A travelling bridge stands on two posts, each only 30 mm thick in the direction in which the carriage runs and 120 mm deep in the other. Each post is screwed to a flat foot plate along its centre line, and this part stiffens that corner on the inner side.

Take the corner line between post and plate as datum. The post has two M6 threads 70 mm up, 17 mm to either side of its middle. The plate has two holes for M6 screws from below, 24 mm out from the post and 30 mm to either side. A fixed table edge passes 68 mm from the post. The carriage pushes sideways with up to 135 N, 450 mm above the plate, shared by two posts. Eighty a year.

Sideways, the post's own screws have a lever of only 15 mm. Half of 135 x 0.45 is 30 N m, which would pull on them with 2 kN. Screws 24 mm beyond the post's face have a lever of 54 mm about its far edge, and see about 560 N.

The part is a wedge of 6061, as deep as the post, 102 mm high, 51 mm wide at the foot and 19 mm at the top. It passes the table's edge with 17 mm to spare. One slanted saw cut across a bar gives the shape, and the back is then faced.

A pocket milled from the slanted side, 92 x 54 mm, leaves a 10 mm back, 14 mm ribs at both sides and a solid foot. It lets the two post screws sit on the back where a key reaches them, and the ribs carry the load down. The foot is 40 mm thick, enough for M6 threads 16 mm deep, so nothing shows on top.

The model, in FreeCAD:

```python
"""Gusset."""

import math
import FreeCAD as App
import Part
from FreeCAD import Vector

RIGHT = Vector(1, 0, 0)
LEFT = Vector(-1, 0, 0)
UP = Vector(0, 0, 1)


def pm(half, centre=0):
    """Two places, either side of a centre."""
    return (centre - half, centre + half)


G18, G14 = 9.73, 13.16  # pipe threads G1/8 and G1/4
PITCH = {3: 0.5, 4: 0.7, 5: 0.8, 6: 1, 8: 1.25, 16: 2, 20: 1.5, 36: 2, G18: 0.907, G14: 1.337}
TAP_DRILL = {3: 2.5, 4: 3.3, 5: 4.2, 6: 5, 8: 6.8, 16: 14, 20: 18.5, 36: 34, G18: 8.8, G14: 11.8}
CLEARANCE = {3: 3.4, 4: 4.5, 5: 5.5, 6: 6.6, 8: 9}
DRILL_POINT = 118
LEG_D = 120
LEG_PORTS = (-52, -17, 17, 52)
GUSSET_H, GUSSET_BASE, GUSSET_TOP, GUSSET_RIB = 102, 51, 19, 14
GUSSET_BACK, GUSSET_FLOOR, GUSSET_SCREW_Z = 10, 40, 70
GUSSET_POCKET, GUSSET_POCKET_R, GUSSET_POCKET_DEEP = (LEG_D - 2 * GUSSET_RIB, 54), 7, GUSSET_BASE - GUSSET_BACK
GUSSET_MOUTH = Vector(-GUSSET_BASE, 0, GUSSET_FLOOR + GUSSET_POCKET[1] / 2)
GUSSET_FOOT_HOLES = [Vector(-24, y, 0) for y in pm(30)]


def cone_height(d):
    return d / 2 / math.tan(math.radians(DRILL_POINT / 2))


def drill(d, depth, points, inward):
    """Holes."""
    return [Part.makeCylinder(d / 2, depth, p, inward) for p in points]


def tap(size, depth, points, inward):
    """Blind threads, drilled three pitches deeper."""
    core, floor = TAP_DRILL[size], depth + 3 * PITCH[size]
    tools = []
    for p in points:
        tools += [
            Part.makeCylinder(size / 2, depth, p, inward),
            Part.makeCylinder(core / 2, floor - depth, p + inward * depth, inward),
            Part.makeCone(core / 2, 0, cone_height(core), p + inward * floor, inward),
        ]
    return tools


def window(size, radius, depth, point):
    """An opening with round corners, cut along +x."""
    width, height = size
    box = Part.makeBox(depth, width, height, point - Vector(0, width / 2, height / 2))
    corners = [e for e in box.Edges if e.BoundBox.XLength > depth / 2]
    return box.makeFillet(radius, corners)


def make_gusset():
    """Its origin is the corner between post and foot plate."""
    y = -LEG_D / 2
    outline = Part.makePolygon([
        Vector(0, y, 0),
        Vector(0, y, GUSSET_H),
        Vector(-GUSSET_TOP, y, GUSSET_H),
        Vector(-GUSSET_BASE, y, 0),
        Vector(0, y, 0),
    ])
    part = Part.Face(outline).extrude(Vector(0, LEG_D, 0))
    part = part.cut(window(GUSSET_POCKET, GUSSET_POCKET_R, GUSSET_POCKET_DEEP, GUSSET_MOUTH))
    screws = [Vector(0, port, GUSSET_SCREW_Z) for port in LEG_PORTS[1:3]]
    for tool in drill(CLEARANCE[6], GUSSET_BACK, screws, LEFT) + tap(6, 16, GUSSET_FOOT_HOLES, UP):
        part = part.cut(tool)
    return part.removeSplitter()


result = make_gusset()
Part.show(result)
```
